The lower front of a table-top game is a plain flat panel that needs printed decoration round its speaker grille. Between its edge rounds the flat is 86 mm wide and starts 1.5 mm above the table, with 1 mm radii in its lower corners; it ends above at an edge 53.3 mm up, under an overhanging deck. The grille is a round field of small holes, 23.7 mm across, centred 22 mm above the table, and must stay open; 100,000 games are made a year.

This is a flat sticker with one hole: 0.2 mm self-adhesive PET, cut on a steel-rule die.

At 85.5 x 50.5 mm it fills the panel but keeps off the rounds, by 0.25 mm at each side and 0.1 at the foot. Its top edge is 52.1 mm up, 1.2 below the panel's edge, which keeps it out of the deck's way: the label is laid first, and the deck then slides in from the front over the panel's edge. The 0.5 mm corner radius keeps it inside the panel's rounded lower corners.

The hole is 27 mm across. That clears the outermost grille holes by about 1.6 mm all round, so a label laid a little off doesn't cover any of them.

CAD program (FreeCAD, mm):

```python
"""Lower label."""

import FreeCAD as App
import Part
from FreeCAD import Vector

GRILLE_Z = 22
LABEL_T = 0.2
LOWER_LABEL = (85.5, 50.5)
LOWER_LABEL_Z = 1.6
GRILLE_D = 27

label = Part.makeBox(
    LOWER_LABEL[0], LOWER_LABEL[1], LABEL_T, Vector(-LOWER_LABEL[0] / 2, LOWER_LABEL_Z, 0)
)
corners = [e for e in label.Edges if e.BoundBox.ZLength > LABEL_T / 2]
label = label.makeFillet(0.5, corners)

grille = Part.makeCylinder(GRILLE_D / 2, LABEL_T + 2, Vector(0, GRILLE_Z, -1))
result = label.cut(grille)

Part.show(result)
```
